- Job: the front third of the floor of a hand-cranked table automaton, in view under an open-fronted stage.
- Datum: front left lower corner; x to the right, y to the back.
- Below: three battens, 50 mm wide and 10 thick, centred on x = 35, 512 and 715. The middle one has 4.5 mm screw holes at y = 47 and 87, for 3.5 x 25 screws.
- Above: two side walls, 22 mm thick, on x = 35 and 715, starting at y = 35. Their pilot holes for 3.5 mm screws, driven from below, are at y = 60 and 100.
- Behind: the next floor board starts at y = 125 and swells with the seasons.
- The whole floor is 750 mm long.
- Load: lifted by this edge, it takes half of 8 kg, about 40 N.
- Heated room, dry winters, damp summers. 12 a year.

The board has to tie two walls and a batten together, look tidy from the front, and leave its neighbour room to move.

It is spruce, routed from a planed board: light, stiff along its length and easy to paint. At 20 mm thick it gives the 25 mm screws about 15 mm of hold above the batten, without breaking through. Lifting at mid-span between battens gives 40 × 477 / 4 = 4.8 N m, under 1 MPa, so strength does not set the thickness.

The width is 123.5 mm, which leaves a 1.5 mm seam at y = 125. From a dry winter to a damp summer spruce takes up about 4% moisture and swells about 1% across the grain; half the swelling of this board and half that of its 170 mm neighbour close the seam by 0.6 + 0.9 = 1.5 mm. With a seam of only 0.4 mm, boards fitted in winter would lack 1.1 mm, jam and push on the wall screws. Four 4 mm holes let the wall screws pass freely and pull the walls down; two 2.3 mm pilots, 16 deep, take the batten screws. All six are drilled from below in a jig, so none of the screws shows.

The two front corners are rounded to 5 mm and the top edges chamfered 1 mm, for hands and paint. A groove 320 long, 12 wide and 8 deep runs in the top.

CAD program (CadQuery, mm):

```python
"""Front base board."""

import cadquery as cq

SCREW_CLEAR = 4
SCREW_PILOT = 2.3
BATTEN_SCREWS = (35, 75, 135, 240, 305, 380)  # from its front end; the first four go on into a side wall
BASE_L, BASE_T, BASE_CORNER, BASE_CHAMFER = 750, 20, 5, 1
BASE_SEAMS, SEAM = (0, 125, 295, 450), 1.5  # three boards, and the gap between them, for swelling
GROOVE_X, GROOVE_Y, GROOVE_W, GROOVE_DEPTH = (98, 418), 103, 12, 8
WALL_X = (35, 715)
BATTENS = [(WALL_X[0], 25), (WALL_X[1], 25), (512, 12)]  # middle and front end

width = BASE_SEAMS[1] - BASE_SEAMS[0] - SEAM
WALL_SCREWS = [(x, front + y) for x, front in BATTENS[:2] for y in BATTEN_SCREWS[:4] if front + y < width]
CLEAT_SCREWS = [(BATTENS[2][0], BATTENS[2][1] + y) for y in BATTEN_SCREWS if BATTENS[2][1] + y < width]

underside = cq.Workplane("XY")
top = cq.Workplane("XY", origin=(0, 0, BASE_T))

board = (
    cq.Workplane("XY")
    .box(BASE_L, width, BASE_T, centered=False)
    .edges("|Z and <Y")
    .fillet(BASE_CORNER)
    .faces(">Z")
    .edges()
    .chamfer(BASE_CHAMFER)
)

board = (
    board.copyWorkplane(top)
    .pushPoints([(sum(GROOVE_X) / 2, GROOVE_Y)])
    .slot2D(GROOVE_X[1] - GROOVE_X[0], GROOVE_W)
    .cutBlind(-GROOVE_DEPTH)
)

board = (
    board.copyWorkplane(underside)
    .pushPoints(WALL_SCREWS)
    .circle(SCREW_CLEAR / 2)
    .cutBlind(BASE_T)
    .copyWorkplane(underside)
    .pushPoints(CLEAT_SCREWS)
    .circle(SCREW_PILOT / 2)
    .cutBlind(16)
)

result = board
```
